At the top of a robot's mast, four steel tubes, 22 mm across with 1.5 mm walls, lean together at 9 degrees. Their axes meet this part's underside 42 mm ahead of or behind the mast's axis and 42 mm to either side. A socket of 25 mm square tube, with a 21 mm bore, hangs under it, centred 10.8 mm behind the axis. A 20 mm square bar on the robot's upper body drops into that socket from above, and a plastic collar of that body rests on this part's top. A cable passage begins 60 mm behind the axis and must stay open. Someone leaning on the tray rack loads it with 500 N downward and 150 N m forward. Tubes and socket are joined to it for good. 400 a year.

The moment sets the thickness. It enters at the socket and leaves through the tubes, 84 mm apart: 150 / 0.084 = 1790 N on the front pair. Half of the 500 N comes on top, which makes 2040 N. From the socket's front wall to their axes is 40 mm, so the plate bends with 82 N m. Over 116 mm of width, 5 mm gives 170 MPa on average, and more close to the socket, where it needs a load test; 3 mm would give 471, far past the 235 MPa yield.

The plate is laser-cut from S235, which welds to tubes of the same steel. It is 116 mm square, so it ends 58 mm behind the axis and leaves the cable passage free. The corners have a radius of 16 mm about the tubes' centres, which leaves about 5 mm of land for the weld all round. The square hole is 21.6 mm, a little over the socket's bore, so the bar finds the bore and does not catch on the plate.

CAD program (CadQuery, mm):

```python
"""Waist plate. x points forward, and the mast's axis stands at x = -10, y = 0; z = 0 is the underside."""

import math
import cadquery as cq

ARM_LEAN = 20
SLEEVE_X = -19
SLEEVE_Z = 1145
SHOULDER_Z = 1220
SHOULDER_X = SLEEVE_X - (SHOULDER_Z - SLEEVE_Z) * math.tan(math.radians(ARM_LEAN))
MAST_X = -10
PLATE_T = 5
WAIST_PLATE = (116, 116, 16)
BOX_TUBE = 25
BOX_WALL = 2
SQUARE = 20
SQUARE_CORNER = 1
SQUARE_PLAY = BOX_TUBE - 2 * BOX_WALL - SQUARE
SPINE_X = SHOULDER_X + BOX_TUBE
SOCKET_X = SPINE_X + SQUARE_PLAY / 2


def rounded_plate(x, length, width, corner):
    return (
        cq.Workplane("XY")
        .center(x, 0)
        .rect(length, width)
        .extrude(PLATE_T)
        .edges("|Z")
        .fillet(corner)
    )


socket = BOX_TUBE - 2 * BOX_WALL + 0.6

result = rounded_plate(MAST_X, *WAIST_PLATE).cut(
    rounded_plate(SOCKET_X, socket, socket, SQUARE_CORNER)
)
```
